The landing gear's cross bars, 16 mm aluminium tubes, are clamped under a drone's hub at eight places; this part is the lower half of each clamp. Taking the bar's axis as datum, two M3 screws come down from the upper half, 12 mm to each side, and end 8 mm below the axis.

From beneath, a post with an M4 stud 8 mm long hangs on the part, straight under the bar. Eight such posts share a battery tray and payload of about 9 kg, which weigh 3.5 times as much in a hard landing, some 39 N each. A battery lies alongside, its face 7 mm from the clamp's middle plane, measured along the bar. The yearly number is 320.

The stud sets the height. Below the bar's 8 mm radius it needs 8 mm of thread, so the cap reaches 17 mm under the axis and leaves 9 mm of metal there. All three threads are cut straight into the part, which spares loose nuts in a place that a spanner hardly reaches; 7075 gives them strength.

The profile is a plain 32 mm wide block with a half-round seat, so it is cut from 10 mm plate and then drilled and tapped in a jig. At 10 mm thick it stays 2 mm clear of the battery. The top face stops 0.25 mm short of the axis, so the screws pull on the tube and not on a closed joint. With the screws 12 mm out, 2.5 mm of wall remains between thread and seat. It is tumbled and anodised.

The part in OpenSCAD (millimetres):

```openscad
// Saddle cap, drawn upside down: z = 0 is the bar's axis, and +z points down. Its middle thread carries a post of the tray.

$fn = 96;

LEG_D = 16;
SADDLE_L = 32;
SADDLE_T = 10;
SADDLE_SCREW = 12;
SADDLE_DROP = 17;
SADDLE_GAP = 0.5;
eps = 0.01;

// Half of a clamp on the hoop's bar.
module saddle_side(height) {
    difference() {
        translate([-SADDLE_L / 2, SADDLE_GAP / 2])
            square([SADDLE_L, height - SADDLE_GAP / 2]);
        circle(d = LEG_D);
    }
}

difference() {
    rotate([90, 0, 0])
        linear_extrude(SADDLE_T, center = true)
            saddle_side(SADDLE_DROP);
    for (x = [-SADDLE_SCREW, SADDLE_SCREW])
        translate([x, 0, 0])
            cylinder(r = 1.5, h = SADDLE_DROP + eps);
    cylinder(r = 2, h = SADDLE_DROP + eps);
}
```
